Design the upper shell of a pluggable optical transceiver, 200,000 a year, which carries all its other pieces in a host cage at 0 to 70 °C. With x rearward from the cage stop and z up from the underside, its body is 13.7 x 8.55 mm and ends at x = 47.5, the last 10.4 clearing a connector 11.9 x 5.4; a cover closes it at z = 1.2 with M1.6 screws at x = 17.2 and 34.4. It takes LC plugs (in ports 4.69 square, y = ±3.125, z = 4.2, caught at x = -4.5), optical units with 3.8 necks and 4.5 flanges that pass 6 N each at x = 5.4, a 1.0 board at z = 2.25, a 0.5 W chip at x = 26 whose thermal pad ends at z = 5.75, a 0.8 wire handle 12.4 wide inside, turning at x = -7.2, z = 0.2, and a latch rocker whose 1.4 pins at x = -3.5, z = -0.2 bring 90 N. Outside it wears an EMI collar of 0.06 spring steel from x = 0.25 to 12.1 and a label 30 x 9.7 at x = 28.9. The latch's spring, a plate 11.3 wide with its top at z = 1.8, lies under the bays as far as x = 5.25; two arms of the cover reach under the nose to x = -8.5, and the handle's grip is a sleeve 2 across.

This much detail at 200,000 a year calls for die casting. Zinc fills walls of about 0.6 to 0.85 mm, shields, and carries the chip's heat to the cage; nickel protects it.

Everything inside it but the plugs goes in from below, so the hollow, the bulkhead's slots and the notches for wire and pins all open downward, and the cover shuts them. One slide from the front forms the mouths of both bays, drafted half a degree a side and still 4.71 at their narrowest.

The bulkhead is 0.8 thick and backs each flange. Crush ribs bite 0.03 into the necks, so the units sit without play. A pedestal 7 mm square reaches down from the roof to the thermal pad, which lies in a shallow pocket.

The nose is 12.35 wide between the handle's arms. Two nubs hold the handle shut, and two ears stop it open. The pins' notches stand in walls 1.0 thick, where 45 N a side gives about 34 MPa of bearing pressure. Threads are drilled and tapped after casting.

The part in build123d (millimetres):

```python
"""Housing."""

from math import cos, radians, sin, sqrt, tan
from build123d import *

LENGTH, WIDTH, TAPER_L, TAPER, LEAD_L, LEAD = 47.5, 13.7, 5, 0.2, 2.3, 0.5
EDGE_R, SMALL_R, DRAFT, PLAY = 0.5, 0.2, 0.5, 0.1  # PLAY: a side, between cast faces
HEIGHT, SEAM, ROOF, INSIDE, WALL, CORE_DRAFT, CORE_R = 8.55, 1.2, 7.7, 12, 0.8, 1.5, 0.4
OPENING_X, OPENING_H = LENGTH - 10.4, 6.5  # room for the host's connector
LABEL_X = 28.9
RECESS_L, RECESS_W, RECESS_R, RECESS_DEPTH, RECESS_DRAFT = 31.2, 10.4, 0.8, 0.2, 15
FRONT, STEP_X, SHOULDER_X, CREST_X, NOSE_W, FRONT_W = -9.5, -7.7, -5.9, -5, 13.9, 12.35
ARROW_X, ARROW, ARROW_DEPTH = -0.95, 1.4, 0.25
NOSE_TOP, STEP_TOP, PRONG_TOP, FLOOR_FRONT, FLOOR_END = HEIGHT + 2, 8.4, 7.1, -9, -1.5
CHIN, CHANNEL_W = -1.4, 6  # SFF-8432: depth of the lower stop, and room for the cage's tongue
PORT, PORT_PITCH, CATCH_X, WINDOW_END, LUG_GAP, RAIL_GAP, RAIL_BEVEL = 4.69, 6.25, -4.5, -1.6, 2.7, 3.9, 0.35
AXIS_Z = 4.2
LUG_Z = 7.8
LUG_LEAD = 0.7
BAY_ROOF = 7.5
OPTICAL_X = CATCH_X + 9.9
PORTS = [PORT_PITCH / 2, -PORT_PITCH / 2]  # transmit, receive
FLANGE_D = 4.5
FLANGE_T = 0.9
NECK_D = 3.8
NECK_L = 1
CRADLE_D, BULKHEAD_END, SADDLE_TOP, BITE = NECK_D + PLAY / 2, OPTICAL_X + NECK_L - 2 * PLAY, 2.8, 0.03
BOARD_Z = 2.25
BOARD_T = 1
CARD_W = 9.2
BOARD_SHOULDER = OPENING_X - WALL - PLAY
BOARD_TOP = BOARD_Z + BOARD_T
BOARD_ROOM = BOARD_TOP + 0.15  # the screws close metal on metal, and the pad presses a board of any thickness onto the cover
RIB_X = 30
RIB_L = 1.6
RIB_W = 1.3
RIBS = [(RIB_X, INSIDE / 2), (RIB_X, -INSIDE / 2)]
CHIP_X = 26
CHIP_H = 0.9
PEDESTAL = 7
PAD_T, PAD_R, PAD_RIM, PAD_SQUEEZE, PAD_POCKET = 2, 0.5, 0.6, 0.4, 5.4
PAD_SEAT = BOARD_TOP + CHIP_H + PAD_T - PAD_SQUEEZE
SCREWS = [(17.2, 0), (34.4, 0)]
SCREW_D = 1.6
BOSS_D = 3.4
SPIGOT_D = 2.9
TAP_DEPTH = 3.8
DRILL_D = 1.25
DRILL_DEPTH = 4.4
WIRE = 0.8
WIRE_R = 1.1
BAIL_W = 13.2
SLEEVE_D = 2
BAIL_X, BAIL_Z, BAIL_ARM, LEAN, DROOP = -7.2, 0.2, 9.4, 5, 5
NUB_Z, NUB_H, NUB_R, CLICK, EAR_W, EAR_LEAD = 5.2, 1, 0.5, 0.15, 13.7, 0.4  # each arm springs out by CLICK to pass its nub
EAR_TOP = BAIL_Z - WIRE / 2 / cos(radians(DROOP)) - (BAIL_X - FRONT) * tan(radians(DROOP))
GRIP_X, GRIP_Z = BAIL_X + BAIL_ARM * sin(radians(LEAN)), BAIL_Z + BAIL_ARM * cos(radians(LEAN))
NUB_Y = (BAIL_W - WIRE) / 2 + CLICK - NUB_R
NUB_X = BAIL_X + (NUB_Z - BAIL_Z) * tan(radians(LEAN)) - sqrt(CLICK * (WIRE + 2 * NUB_R - CLICK))
PIVOT_X = -3.5
PIVOT_Z = -0.2
PIN_D = 1.4
ARM_IN, ARM_OUT, ARM_TIP, ARM_KNEE = 4.1, 5.4, -7.8, -6.2
TOE_TOP = BAIL_Z - WIRE / 2
SILL_TOP = CHIN + 0.6
ARM_ROOF = TOE_TOP + PLAY
PLATE_TOP = 1.8
PLATE_W = 11.3
PLATE_END = OPTICAL_X - 1.5 * PLAY
TONGUE_ROOT = 4.6
TONGUE_TIP = -0.55
SLIT = 0.18
WINDOW_FRONT = TONGUE_TIP - SLIT - PLAY / 2
TONGUE_ROOF = PLATE_TOP + 0.2
BAND_X = 3
COLLAR_END = 9.7
APRON_END = 12.1
APRON_ROOT_W = 11.8
APRON_W = 10.2
APRON_R = 0.3
CUTOUT_X = 4.2
STRIP = 0.06
STRIP_R = 0.25
FINGER_ROOT = 5.2
SINK, RELIEF, TOP_RELIEF, LEDGE, LEDGE_END = 0.1, 0.5, 0.35, 0.2, 0.7  # depths of seat, grooves and the ledge under the tips
COLLAR_W = WIDTH - 2 * (SINK - STRIP)
CORNER_R = STRIP + STRIP_R
TOP_W = COLLAR_W - 2 * CORNER_R
CUT = Mode.SUBTRACT
STANDING = (Align.CENTER, Align.CENTER, Align.MIN)


def level(z):
    return Plane.XY.offset(z)


def span(x0, x1, width, ys=(0,), mode=Mode.ADD):
    """Rectangles from x0 to x1 in the open sketch, centred on each of ys."""
    with Locations(*[((x0 + x1) / 2, y) for y in ys]):
        Rectangle(x1 - x0, width, mode=mode)


def pair(x0, x1, inner, outer):
    """A rectangle on each side of the middle, between two half widths."""
    span(x0, x1, outer - inner, ((inner + outer) / 2, -(inner + outer) / 2))


def symmetric(*points):
    """A polygon mirrored about the x axis; its points run toward +x."""
    Polygon(*[(x, -y) for x, y in points], *reversed(points), align=None)


def notch(x, z, width):
    """A slot in the open sketch that comes up from below and ends in a half round about (x, z)."""
    SlotCenterPoint((x, CHIN), (x, z), width)


def apron():
    """Plan of the collar's top behind the fingers."""
    with BuildSketch() as plan:
        symmetric((BAND_X, TOP_W / 2), (COLLAR_END, TOP_W / 2), (COLLAR_END, APRON_ROOT_W / 2), (APRON_END, APRON_W / 2))
        fillet(plan.vertices().filter_by(lambda v: abs(v.Y) < TOP_W / 2 - PLAY), APRON_R)
    return plan.sketch


def body():
    """The outside of what goes into the cage."""
    with BuildPart() as shell:
        with BuildSketch(level(SEAM)):
            symmetric((COLLAR_END + PLAY, WIDTH / 2), (LENGTH - TAPER_L, WIDTH / 2), (LENGTH, WIDTH / 2 - TAPER))
        extrude(amount=HEIGHT - SEAM, taper=DRAFT)
        with BuildSketch(Plane.XZ):
            Polygon((LENGTH - LEAD_L, HEIGHT), (LENGTH, HEIGHT - LEAD), (LENGTH, HEIGHT), align=None)
        extrude(amount=WIDTH, both=True, mode=CUT)
        fillet([e for e in shell.edges() if e.bounding_box().min.Z > ROOF and abs(e.center().Y) > 1], EDGE_R)
        fillet(shell.faces().sort_by(Axis.X)[-1].edges().filter_by(lambda e: e.center().Z > SEAM + 1), SMALL_R)

        # Behind the cover the walls run down to the underside
        extrude(shell.faces().sort_by(Axis.Z)[0], amount=SEAM)
        with BuildSketch(Plane.XZ):
            Rectangle(OPENING_X + 2 * PLAY, SEAM, align=Align.MIN)
            Polygon((LENGTH - LEAD_L, 0), (LENGTH, 0), (LENGTH, LEAD), align=None)
        extrude(amount=WIDTH, both=True, mode=CUT)

        # Collar and label lie sunk; the fingers flex into grooves, and those at the sides slide with their tips on a ledge
        for start, end, side, top in ((CATCH_X, LEDGE_END, LEDGE, TOP_RELIEF), (0, APRON_END, RELIEF, TOP_RELIEF),
                                      (CUTOUT_X - PLAY, APRON_END, RELIEF, SINK), (FINGER_ROOT - PLAY, APRON_END, SINK, SINK)):
            with BuildPart() as band:
                with BuildSketch(level(SEAM)):
                    span(start, end, WIDTH - 2 * side)
                extrude(amount=HEIGHT - top - SEAM, taper=DRAFT)
                fillet(band.edges().filter_by(Axis.X).group_by(Axis.Z)[-1], EDGE_R)
        with BuildSketch(level(HEIGHT)):
            offset(apron(), PLAY)
        extrude(amount=-SINK, mode=CUT)
        with BuildSketch(level(HEIGHT)), Locations((LABEL_X, 0)):
            RectangleRounded(RECESS_L, RECESS_W, RECESS_R)
        extrude(amount=RECESS_DEPTH, dir=(0, 0, -1), taper=RECESS_DRAFT, mode=CUT)
    return shell.part


def nose():
    """The outside of what stays before the cage: narrow where the bail's arms lie, and stepped down under the sleeve."""
    seat = GRIP_X + SLEEVE_D / 2
    with BuildPart() as head:
        with BuildSketch(level(SEAM)) as plan:
            span(SHOULDER_X, 0, NOSE_W)
            fillet(plan.vertices().group_by(Axis.X)[0], EDGE_R)
        extrude(amount=NOSE_TOP - SEAM, taper=DRAFT)
        fillet(head.edges().group_by(Axis.Z)[-1], SMALL_R)
        with BuildSketch(level(SEAM)) as plan:
            span(FRONT, CATCH_X, FRONT_W)
            fillet(plan.vertices().group_by(Axis.X)[0], SMALL_R)
        extrude(amount=STEP_TOP - SEAM, taper=DRAFT)
        extrude(head.faces().sort_by(Axis.Z)[0], amount=SEAM - CHIN, taper=DRAFT)
        with BuildSketch(Plane.XZ):
            with BuildLine():
                rim = Polyline((seat, STEP_TOP + SLEEVE_D / 2), (seat, GRIP_Z), (CREST_X, NOSE_TOP), (FRONT, NOSE_TOP), (FRONT, PRONG_TOP),
                               (STEP_X, PRONG_TOP), (STEP_X, STEP_TOP), (GRIP_X, STEP_TOP))
                TangentArc(rim @ 1, rim @ 0, tangent=(1, 0))
            make_face()
        extrude(amount=FRONT_W / 2, both=True, mode=CUT)
        with BuildSketch(level(NOSE_TOP)):  # arrows: light out, light in
            for y, turn in zip(PORTS, (90, -90)):
                with Locations((ARROW_X, y)):
                    Triangle(a=ARROW, b=ARROW, c=ARROW, align=Align.CENTER, rotation=turn)
        extrude(amount=ARROW_DEPTH, dir=(0, 0, -1), taper=RECESS_DRAFT, mode=CUT)

        # Two nubs hold the bail shut, and two ears stop it open; its arms spring over their bevels when it is fitted
        with Locations((NUB_X, NUB_Y, NUB_Z), (NUB_X, -NUB_Y, NUB_Z)):
            Cylinder(NUB_R, NUB_H, align=STANDING)
        with BuildSketch(Plane.YZ.offset(FRONT)) as ears:
            span(-EAR_W / 2, EAR_W / 2, EAR_TOP - CHIN, [(EAR_TOP + CHIN) / 2])
            chamfer(ears.vertices().group_by(Axis.Y)[0], EAR_LEAD)
        extrude(amount=BAIL_X - WIRE_R - FRONT)
    return head.part


def latch_room():
    """Under the nose: the rocker's channel, slots for the cover's arms, and notches that the pins and the wire drop into"""
    with BuildPart() as room:
        with BuildSketch(level(SEAM)):
            span(FRONT - PLAY, 0, CHANNEL_W)
            pair(ARM_KNEE - PLAY, 0, ARM_IN - PLAY, ARM_OUT + PLAY)
            pair(BAIL_X - WIRE_R, SHOULDER_X, BAIL_W / 2 - WIRE_R, NOSE_W / 2)  # the bail's corners swing here
        extrude(amount=CHIN - SEAM, taper=-DRAFT)
        with BuildSketch(level(ARM_ROOF)):
            pair(ARM_TIP - PLAY, ARM_KNEE, ARM_IN - PLAY, BAIL_W / 2)
        extrude(amount=CHIN - ARM_ROOF, taper=-DRAFT)
        for x, z, d, reach in (PIVOT_X, PIVOT_Z, PIN_D, ARM_IN), (BAIL_X, BAIL_Z - PLAY / 2, WIRE, BAIL_W / 2):
            with BuildSketch(Plane.XZ):
                notch(x, z, d + PLAY)
            extrude(amount=reach, both=True)
    return room.part


def tenon_room():
    """Two mortises through the front of the nose, under the bays, for the tenons of the cover's arms"""
    with BuildPart() as room:
        with BuildSketch(level(SILL_TOP)):
            pair(FLOOR_FRONT, ARM_TIP - PLAY, ARM_IN, ARM_OUT)
        extrude(amount=ARM_ROOF - SILL_TOP)
    return room.part


def port_room():
    """Both LC bays as far as the nose's floor runs, with slots above their rails for the ears of the plug's latch."""
    mouth = PORT + 2 * (FLOOR_END - FRONT + 1) * tan(radians(DRAFT))  # drafted so that the far end, once plated, has the port's size
    with BuildPart() as room:
        with BuildSketch(Plane.YZ.offset(FRONT)), Locations(*[(y, AXIS_Z) for y in PORTS]):
            RectangleRounded(mouth, mouth, SMALL_R)
            Rectangle(RAIL_GAP, ROOF - AXIS_Z, align=(Align.CENTER, Align.MIN))
        extrude(amount=FLOOR_END + PLAY - FRONT, taper=DRAFT)
        with BuildSketch(Plane.YZ.offset(FRONT)) as ears:
            with Locations(*[(y, LUG_Z) for y in PORTS]):
                Rectangle(PORT, LUG_Z - PRONG_TOP + RAIL_BEVEL, align=(Align.CENTER, Align.MAX))
            chamfer(ears.vertices().group_by(Axis.Y)[0], RAIL_BEVEL + PLAY / 2)
        extrude(amount=WINDOW_END - FRONT, taper=DRAFT)
        for y in PORTS:  # a lead-in of 30 degrees under the catch lugs
            with BuildSketch(Plane.XZ.offset(-y)):
                low, high = LUG_Z - PLAY, LUG_Z - PLAY + LUG_LEAD * tan(radians(30))
                Polygon((FRONT, low), (STEP_X + LUG_LEAD, low), (STEP_X, high), (FRONT, high), align=None)
            extrude(amount=PORT / 2 - PLAY / 2, both=True)
    return room.part


def optics_room():
    """The rear ends of the bays and the slots of the bulkhead, open below so that barrels and spring drop in"""
    with BuildPart() as room:
        with BuildSketch(level(PLATE_TOP)):
            span(FLOOR_END, PLATE_END + PLAY, PLATE_W + 2 * PLAY)
        extrude(amount=CHIN - PLATE_TOP, taper=-DRAFT)
        with BuildSketch(level(PLATE_TOP)):  # room for the spring's tongue to rise under the wall between the bays
            span(WINDOW_FRONT, TONGUE_ROOT, PORT_PITCH)
        extrude(amount=TONGUE_ROOF - PLATE_TOP)
        for width, top in (PORT + PLAY, AXIS_Z + PORT / 2 + PLAY / 2), (RAIL_GAP, BAY_ROOF):
            with BuildSketch(level(PLATE_TOP)):
                span(FLOOR_END - PLAY / 2, PLATE_END + PLAY, width, PORTS)
            extrude(amount=top - PLATE_TOP, taper=DRAFT)
        for width, z, length in (FLANGE_D + PLAY, AXIS_Z, -FLANGE_T), (CRADLE_D, AXIS_Z - (CRADLE_D - NECK_D) / 2, NECK_L):
            with BuildSketch(Plane.YZ.offset(OPTICAL_X)):
                for y in PORTS:
                    notch(y, z, width)
            extrude(amount=length)

        # Tapered crush ribs grip each neck from both sides, so that the bulkhead takes the squeeze and the cover stays flat
        with Locations(*[((OPTICAL_X + BULKHEAD_END) / 2, y, AXIS_Z) for y in PORTS]), GridLocations(0, NECK_D + 2 * (SMALL_R - BITE), 1, 2):
            Cone(SMALL_R - PLAY, SMALL_R + PLAY, 2 * (AXIS_Z - SADDLE_TOP), mode=CUT)
    return room.part


def board_room():
    """The hollow of the shell, less screw bosses, the pad's pedestal and ribs for the board's notches"""
    with BuildPart() as room:
        with BuildSketch(level(SEAM)):
            span(BULKHEAD_END, OPENING_X - WALL, INSIDE)
        extrude(amount=ROOF - SEAM, taper=CORE_DRAFT)
        with BuildSketch(level(BOARD_ROOM)):
            with Locations(SCREWS[0]):
                Circle(BOSS_D / 2)
            SlotCenterPoint((OPENING_X, 0), SCREWS[1], BOSS_D)
        extrude(amount=HEIGHT - BOARD_ROOM, taper=-CORE_DRAFT, mode=CUT)
        with BuildSketch(level(BOARD_ROOM)), Locations(*SCREWS):  # spigots reach through the board to the cover
            Circle(SPIGOT_D / 2)
        extrude(amount=BOARD_ROOM - BOARD_Z, dir=(0, 0, -1), taper=CORE_DRAFT, mode=CUT)
        with BuildSketch(level(ROOF)), Locations((CHIP_X, 0)):
            RectangleRounded(PEDESTAL, PEDESTAL, 2 * PAD_R)
        extrude(amount=PAD_SEAT - PAD_RIM - ROOF, taper=CORE_DRAFT, mode=CUT)
        fillet(room.edges().group_by(Axis.Z)[-1], CORE_R)
        with BuildSketch(level(PAD_SEAT)), Locations((CHIP_X, 0)):
            RectangleRounded(PAD_POCKET, PAD_POCKET, PAD_R)
        extrude(amount=-PAD_RIM)
        with BuildSketch(level(BOARD_Z + PLAY)), Locations(*RIBS):
            RectangleRounded(RIB_L, RIB_W, EDGE_R)
        extrude(amount=HEIGHT - BOARD_Z, taper=-DRAFT, mode=CUT)
    return room.part


def connector_room():
    """The opening under the rear, which takes the host's connector"""
    with BuildPart() as room:
        with BuildSketch():
            span(OPENING_X, LENGTH + LEAD_L, INSIDE + PLAY)
        extrude(amount=OPENING_H, taper=DRAFT)
        fillet(room.edges().group_by(Axis.Z)[-1], CORE_R)
    return room.part


with BuildPart() as housing:
    add([body(), nose()])
    for room in latch_room(), tenon_room(), port_room(), optics_room(), board_room(), connector_room():
        add(room, mode=CUT)
    with BuildSketch(level(BAY_ROOF)):  # windows behind the catch lugs, and the gaps between the lugs
        span(CATCH_X, WINDOW_END, PORT, PORTS)
        span(STEP_X, CATCH_X, LUG_GAP, PORTS)
    extrude(amount=NOSE_TOP - BAY_ROOF, taper=-DRAFT, mode=CUT)
    with BuildSketch(level(CHIN)):  # the three walls stand before the floor
        span(FRONT, FLOOR_FRONT, PORT, PORTS)
    extrude(amount=AXIS_Z - CHIN, mode=CUT)
    with BuildSketch(level(SEAM)):  # slot for the card in the rear wall
        span(BOARD_SHOULDER, OPENING_X + WALL, CARD_W + 8 * PLAY)
    extrude(amount=BOARD_ROOM - SEAM, mode=CUT)
    with Locations(*[(x, y, BOARD_Z) for x, y in SCREWS]):  # tapped M1.6
        Cylinder(SCREW_D / 2, TAP_DEPTH, align=STANDING, mode=CUT)
        Cylinder(DRILL_D / 2, DRILL_DEPTH, align=STANDING, mode=CUT)

result = housing.part
```
